This job is the common neutral of a three-tenant meter cabinet: one upright bar at the back of the tenants' cable space. Heights are from the cabinet's lower edge, sideways places from the bar's middle line.

- Feed: a 40 mm wide spacer behind, M8 bolts at 1,037 and 1,063.
- Tenants' cable lugs, 32 mm wide, in front: M8 bolts at 418 and 438, 901 and 921, 1,384 and 1,404. Each carries up to 225 A, and nobody can hold a nut behind.
- Insulating posts behind, with M6 threads: 515, 800 and 1,510.
- Two small leads a tenant, with M5 rings, coming from the right: 358 and 372, 841 and 855, 1,324 and 1,338. The tenant's cable, up to 20 mm thick, passes in front of the middle line there, 6 mm off the bar.

A tenant's fault pushes the bar sideways with an estimated 500 N a post. The side wall is 43.5 mm to the left. Keep it light; 2,000 a year.

Two of the three lugs sit below the feed, so the bar carries at most 2 x 225 = 450 A. Aluminium 6101-T6 of 40 x 8 mm takes that at 1.4 A/mm², and at 1.9 beside a 10.5 mm hole. It matches the spacer's width and weighs about 1 kg.

The bar runs from 348 to 1,530 mm, past the lowest lead and the highest post. The lugs' holes are 10.5 mm, for self-clinching M8 nuts, as no one can reach behind. The feed's bolts pass through holes of the same size, and the posts' M6 screws through 6.6 mm.

The small leads get a thread each, M5 through the full 8 mm, so that one can be undone without loosening another. These holes are 12 mm right of the middle: on the side the leads come from, and away from the thickest part of the tenant's cable.

At 2,000 a year, flat bar sawn to length, then drilled and tapped in a jig, needs no die. Tin protects the joints.

The part in build123d (millimetres):

```python
"""Neutral bar, lying on its back: X to the right from its middle line, Y the height over the cabinet's lower edge, Z from its back face toward the front."""

import math
from build123d import *

METER_X, PITCH = 382, 483
SOCKETS = [734 + k * PITCH for k in range(3)]
BUS_Z = 1180.5
BUS_PITCH = 87
BARS = [BUS_Z + (1.5 - k) * BUS_PITCH for k in range(4)]
POST_Z = (515, 800, 1510)
BLOCK_PITCH = 84
POLE = 21
BLOCKS = [METER_X + k * BLOCK_PITCH for k in (-1, 0, 1)]
LINE_X = [x - POLE for x in BLOCKS]
M6_CLEAR = 6.6
M8_CLOSE = 8.4
CLINCH8_HOLE = 10.5
RISER_W = 40
RISER_T = 8
NEUTRAL_X, NEUTRAL_Z = 45, (348, 1530)
JOINT_HALF = 13
CROSSINGS = list(zip(LINE_X + [NEUTRAL_X], BARS))
JOINT_BOLTS = [(x, z + dz) for x, z in CROSSINGS for dz in (JOINT_HALF, -JOINT_HALF)]
LUG_DZ, LEAD_X, LEAD_DZ = -316, NEUTRAL_X + 12, (-362, -376)  # the top lug's bolts and nuts stand above the sheet-steel box round the supply bars, which lies behind this bar, and 12.7 from it at least
NEUTRAL_LUG = dict(width=32, tang=7, reach=10, barrel=(23, 42), bore=18, wire_z=17, screw=12, hole=M8_CLOSE, bolts=(0, 20))  # 6 AWG to 300 kcmil
CUT = Mode.SUBTRACT
UP = (Align.CENTER, Align.CENTER, Align.MIN)


def block(xs, ys, zs, mode=Mode.ADD):
    with Locations((sum(xs) / 2, sum(ys) / 2, sum(zs) / 2)):
        Box(abs(xs[1] - xs[0]), abs(ys[1] - ys[0]), abs(zs[1] - zs[0]), mode=mode)


def standing(plane, places, z0, z1):
    return [plane.location * Pos(x, y, z0) * Rot(0 if z1 > z0 else 180, 0, 0) for x, y in places]


def pegs(d, z0, z1, places=((0, 0),), draft=0, mode=Mode.ADD, plane=Plane.XY):
    """Rounds, full size at z0 and narrowing toward z1 by the draft."""
    h = abs(z1 - z0)
    with Locations(*standing(plane, places, z0, z1)):
        if draft:
            Cone(d / 2, d / 2 - h * math.tan(math.radians(draft)), h, align=UP, mode=mode)
        else:
            Cylinder(d / 2, h, align=UP, mode=mode)


def holes(d, z0, z1, places=((0, 0),), draft=0, plane=Plane.XY):
    pegs(d, z0, z1, places, draft, CUT, plane)


NEUTRAL_BOLTS = [(NEUTRAL_X, s + LUG_DZ + y) for s in SOCKETS for y in NEUTRAL_LUG["bolts"]]
NEUTRAL_HOLE_Z = sorted(z for _, z in JOINT_BOLTS[6:] + NEUTRAL_BOLTS)
LEAD_SCREWS = [(LEAD_X - NEUTRAL_X, s + dz) for s in SOCKETS for dz in LEAD_DZ]

with BuildPart() as bar:
    block((-RISER_W / 2, RISER_W / 2), NEUTRAL_Z, (0, RISER_T))
    holes(CLINCH8_HOLE, 0, RISER_T, [(0, z) for z in NEUTRAL_HOLE_Z])
    holes(M6_CLEAR, 0, RISER_T, [(0, z) for z in POST_Z])
    holes(5, 0, RISER_T, LEAD_SCREWS)  # tapped M5

result = bar.part
```
